- Purpose: pass a small servo's turning to a tool spindle, and carry the spindle's weight so that the servo's own shaft doesn't.
- Datum: the tool axis and the top of the tool bearing's inner ring.
- Above: an aluminium servo horn, 16 mm across. Its underside is 7.4 mm up, with a 6 mm pilot 0.8 mm high and four M2 clearance holes on a 12 mm circle.
- Below: a ball bearing, 7 × 11 × 3 mm. The part may rest on its inner ring only; the outer ring's rim begins at 9.8 mm diameter.
- The spindle comes up through the bearing. Its upper end is 6 mm in diameter and reaches 4.9 mm up, with a 2 mm cross hole 2.4 mm up.
- Loads: 1.5 N m at stall; a tool with a 0.5 kg part hanging from it.
- Room: 13 mm radius. 300 a year.

The coupling is a flanged bush. Its flange, 16 mm across and 2.5 mm thick, takes the horn's four M2 screws in threads right through. Its 9 mm boss runs down 4.9 mm further and stands on the bearing's inner ring, clear of the outer ring's rim.

A 2 mm spring pin goes across boss and spindle. The tool's weight passes from the pin into the boss and down into the bearing, and none of it hangs on the servo's shaft. At 1.5 N m the pin presses on each 1.5 mm wall with about 200 N, or 67 MPa, which 6061-T6 bears easily.

One 6 mm bore serves both ends: the horn's pilot enters from above and the spindle from below, so both share a centre. Boss and bore are turned in one chucking for the same reason. The M2 threads and the cross hole follow in a jig.

CAD program (CadQuery, mm):

```python
"""Servo coupling. It is screwed under the horn and stands on the tool bearing's inner ring; the spindle hangs on its cross pin. The top of that ring, the datum, is at z = 0.1, so heights here are 0.1 mm more than those above it."""

import cadquery as cq

LEAD = 0.3
TOOL = (7, 11, 3, 12.2, 0.6)
SHELF_TOP = -3
FRAME_FLOOR = 2.5
HORN_D = 16
HORN_Z = 7.5
HORN_BOLTS = 12
COUPLING_D, COUPLING_T = 9, 2.5
SPINDLE_END = 6
CROSS_PIN = 2
CROSS_PIN_Z = 2.5
COUPLING_Z = SHELF_TOP + FRAME_FLOOR + TOOL[4]

horn_plane = cq.Workplane("XY", origin=(0, 0, HORN_Z))

coupling = horn_plane.circle(HORN_D / 2).extrude(-COUPLING_T).union(
    horn_plane.circle(COUPLING_D / 2).extrude(-(HORN_Z - COUPLING_Z))
)

# A reamed bore with its lead-in at each end.
coupling = (
    coupling.faces(">Z")
    .workplane(origin=(0, 0, HORN_Z))
    .hole(SPINDLE_END)
    .edges(cq.selectors.RadiusNthSelector(0))
    .chamfer(LEAD)
)

coupling = (
    coupling.faces(">Z")
    .workplane(origin=(0, 0, HORN_Z))
    .polarArray(HORN_BOLTS / 2, 45, 360, 4)
    .hole(2)
)

cross_pin = (
    cq.Workplane("XZ", origin=(0, 0, CROSS_PIN_Z))
    .circle(CROSS_PIN / 2)
    .extrude(COUPLING_D, both=True)
)

result = coupling.cut(cross_pin)
```
